- Bearing, insulator and end stops for a swinging rod aerial on a satellite.
- Datum: the pivot's axis, z into the craft; the rod's axis crosses it at z = 0.
- Hub, stainless steel: a head 11 mm across up to z = 6, then a 5.94 mm journal to z = 30.5.
- Rod: 4 mm across, leaves the head 20° below square, and must swing 125°.
- Holder: a metal block with an 18 mm bore and its top face at z = 28. The bore is about 12 mm long, and this part is glued into it.
- A contact tag, spring and nut press down with 39 N at z = 31. They must bear on this part, not on the hub.
- At its stop the rod gives up to 1.6 N m.
- It turns once, dry, in vacuum. Eight a year.

The aerial is live and its holder is earthed, so bearing and insulator become one piece of phenolic laminate, in which a steel journal turns dry.

A 17.9 mm body fits the holder's bore, and a 22 mm flange from z = 28 to 31 rests on it and takes the nut's pressure. The 6 mm bore guides the journal over 24.5 mm. Below, a 12 mm cup surrounds the head, whose shoulder bears on the cup's floor.

The rod leaves through a gate milled in the cup's wall. Each end of the gate lies flat along the rod, so these are the stops, 125° apart. At 7.2 mm mean lever 1.6 N m is 222 N. The round rod meets the flat wall along a line 3 mm long, and presses in until the laminate carries it at about 150 MPa, on 1.5 mm²: a dent 0.5 mm wide and under 0.02 mm deep, which a stop that is struck once can take.

The glue keeps the stops from turning with the rod. At the body's 8.95 mm radius 1.6 N m is 179 N, on about 670 mm² of bore: 0.3 MPa, where an epoxy bears over 10.

All but the gate is turned from rod.

CAD program (CadQuery, mm):

```python
"""Whip insulator. About the pivot. The whip swings in a gate in its cup, whose ends are the stops."""

import math

import cadquery as cq

WHIP_D = 4
WHIP_SWING = 125
HUB_HEAD = (11, 6)
HUB_JOURNAL = (6, 30.5)
INSULATOR, INSULATOR_FLANGE, CUP, GATE = 18, (22, 28, 31), 12, (-5, 1)  # the gate's rim and its floor


def polar(length, angle):
    """The point at a distance and an angle in degrees."""
    return length * math.cos(math.radians(angle)), length * math.sin(math.radians(angle))


(flange, under, top), (rim, floor) = INSULATOR_FLANGE, GATE
hole, body, seat = HUB_JOURNAL[0] / 2, INSULATOR / 2 - 0.05, HUB_HEAD[1]
part = (
    cq.Workplane("XZ")
    .polyline([
        (hole, seat), (CUP / 2, seat), (CUP / 2, rim), (body - 0.5, rim), (body, rim + 0.5), (body, under), (flange / 2, under), (flange / 2, top), (hole, top)])
    .close()
    .revolve(360, (0, 0, 0), (0, 1, 0))
)

gate = (
    cq.Workplane("XY", origin=(0, 0, rim))
    .polyline([(0, 0), *[polar(INSULATOR, -WHIP_SWING * k / 3) for k in range(3, -1, -1)]])
    .close()
    .extrude(floor - rim)
)
for angle in (0, -WHIP_SWING):
    stop = (
        cq.Workplane("XY", origin=(0, 0, rim))
        .box(INSULATOR, WHIP_D, floor - rim, centered=(False, True, False))
        .rotate((0, 0, 0), (0, 0, 1), angle)
    )
    gate = gate.union(stop)

result = part.cut(gate)
```
